At the foot of each drone leg a strut meets a skid. This part joins them for good.

The interfaces, from the point where the two axes cross:
- The skid is a phenolic laminate tube, 16 mm outside with a 1 mm wall, lying level fore and aft. It passes straight through.
- The strut is a laminate tube, 25 mm outside with a 1 mm wall. It starts 12 mm from the datum, square to the skid, and leans 17 degrees from upright. An M3 clearance hole crosses it 34 mm from the datum, square to the skid.
- The ground is 15 mm below the datum, and the part must not touch it on a flat surface.
- Landing brings 33 N up at each skid end, 210 mm fore and aft.
- Grit, wet grass and moss-killing solution.
- Needed: 80 a year.

Both tubes have thin walls, so they are bonded in deep, round seats. That suits a turned body of 6061-T6, bored for the strut and then cross-bored for the skid.

The body is 29 mm in diameter and reaches from 12 mm below the datum to 50 mm above it. The strut's socket is 25.2 mm wide and 38 mm deep, with a 1.9 mm wall. The skid's bore is 16.2 mm. Both leave 0.1 mm all round for adhesive, and 3.9 mm of metal stays between them.

Ground clearance settles the lower end. With a square edge, the leaning body would reach 12 cos 17° + 14.5 sin 17° = 15.7 mm down and scrape. A 9 mm radius brings that to 13.5 mm, which leaves 1.5 mm with the skid unloaded.

That isn't enough on landing. From the body to its end the skid reaches 195.5 mm, and in laminate, at about 7 GPa, it bends 33 × 195.5³ / (3 × 7000 × 1330) = 8.8 mm, so the body would strike the ground. Two changes are therefore asked of the skid's designer, and the tee needs both:
- The skid becomes an anodised aluminium tube of the same size, which fits the same bore. At 69 GPa it bends 8.8 × 7 / 69 = 0.9 mm. With about 1 mm of squash in the rubber caps on its ends that makes 1.9 mm, still 0.4 mm more than the gap.
- The caps grow from 30 to 34 mm in diameter, which puts the ground 17 mm below the datum. The gap is then 17 - 13.5 = 3.5 mm, and 1.6 mm of it is left on landing.

An M3 bolt crosses the strut between two spot faces, and an M4 set screw from below holds the skid, so neither joint relies on adhesive alone.

CAD program (CadQuery, mm):

```python
"""Skid tee."""

import cadquery as cq

M3_CLEAR = 3.2
LEAD_IN = 0.5
BOND = 0.2
TUBE_D = 25
SKID_D = 16
TEE_D, TEE_TOP, TEE_END, TEE_NOSE, STRUT_START, TEE_BOLT_Z, TEE_SPOT, TEE_SPOT_D = 29, 50, -12, 9, 12, 34, 14, 7


def make_skid_tee():
    tee = (
        cq.Workplane("XY", origin=(0, 0, TEE_END))
        .circle(TEE_D / 2)
        .extrude(TEE_TOP - TEE_END)
        .faces("<Z")
        .edges()
        .fillet(TEE_NOSE)
        .faces(">Z")
        .workplane()
        .hole(TUBE_D + BOND, TEE_TOP - STRUT_START)
        .faces(">Z")
        .edges()
        .chamfer(LEAD_IN)
    )
    tee = tee.cut(cq.Workplane("XZ").circle((SKID_D + BOND) / 2).extrude(TEE_D, both=True))
    tee = tee.cut(cq.Workplane("XY").circle(4 / 2).extrude(TEE_END))
    tee = tee.cut(
        cq.Workplane("YZ", origin=(0, 0, TEE_BOLT_Z)).circle(M3_CLEAR / 2).extrude(TEE_D, both=True)
    )
    for side in (-1, 1):
        tee = tee.cut(
            cq.Workplane("YZ", origin=(side * TEE_SPOT, 0, TEE_BOLT_Z))
            .circle(TEE_SPOT_D / 2)
            .extrude(side * 2)
        )
    return tee


result = make_skid_tee()
```
